- Two of these carry each of the two parallel rails on which a gantry runs.
- Datum: the rail's middle line, on the shelf's top face; x points away from the gantry.
- Shelf: welded steel, not machined, with M5 threads at x = 30, y = ±15. Its inner edge is at x = -3.
- Rail: aluminium, 40 mm wide, its underside 8 mm above the shelf, with M4 threads 5 mm deep at x = 0, y = ±14.
- Another plate stands on the shelf from x = 37 outward.
- The rails must be set parallel after welding, by 1 mm either way, and must lie level with each other.
- Load: 66 N down at most. If the gantry is driven into its end stop, about 100 N along the rail.
- 2,000 a year.

Welding leaves the shelf's threads out of place, so the foot takes up the error. Its holes for the M5 screws are 7 mm wide, which allows 1 mm in every direction; washers bridge them.

The rail covers the foot up to x = 20, so the M4 screws come from below. Their heads sit in counterbores 8 mm wide and 4.5 mm deep, and the foot still lies flat on the shelf. That leaves 3.5 mm under each head, and an M4 x 8 reaches 4.5 mm into the rail's 5 mm.

All four feet must have the same height, so both faces are milled to 8 mm in 6061-T6. Rolled plate used as it comes would pass its thickness error on to the rails. Any error in the shelf's own height remains, and would need shims under the feet.

The outline is 56 x 48 mm and ends at x = 36. Two M5 screws at 3 kN each, with friction of 0.15, hold 900 N against the 100 N. The foot's inner 17 mm overhangs the shelf, and the gantry hangs on the rail's inner side. Even with all 66 N at x = -41, tipping about the shelf's edge pulls on the two screws with only 66 x 38 / 33 = 76 N, against their 6 kN. The foot is anodised.

CAD program (CadQuery, mm):

```python
"""Rail foot."""

import cadquery as cq

SIDES = (-1, 1)
CLEAR = {3: 3.4, 4: 4.5, 5: 5.5, 6: 6.6}  # ISO 273 clearance holes
SINK = {3: (6.5, 3.5), 4: (8, 4.5)}  # counterbores
RAIL = (40, 41)
FOOT = (56, 48, 8)
FOOT_SCREW = (30, 15)
FOOT_HOLE = 7
FOOT_BOLT = 14

result = (
    cq.Workplane("XY")
    .center((FOOT[0] - RAIL[0]) / 2, 0)
    .rect(FOOT[0], FOOT[1])
    .extrude(FOOT[2])
    .edges("|Z")
    .fillet(3)
    .faces("<Z")
    .workplane(origin=(0, 0, 0))
    .pushPoints([(0, s * FOOT_BOLT) for s in SIDES])
    .cboreHole(CLEAR[4], *SINK[4])
    .faces(">Z")
    .workplane(origin=(0, 0, 0))
    .pushPoints([(FOOT_SCREW[0], s * FOOT_SCREW[1]) for s in SIDES])
    .hole(FOOT_HOLE)  # wide, to set the rails parallel on the welded frame
)
```
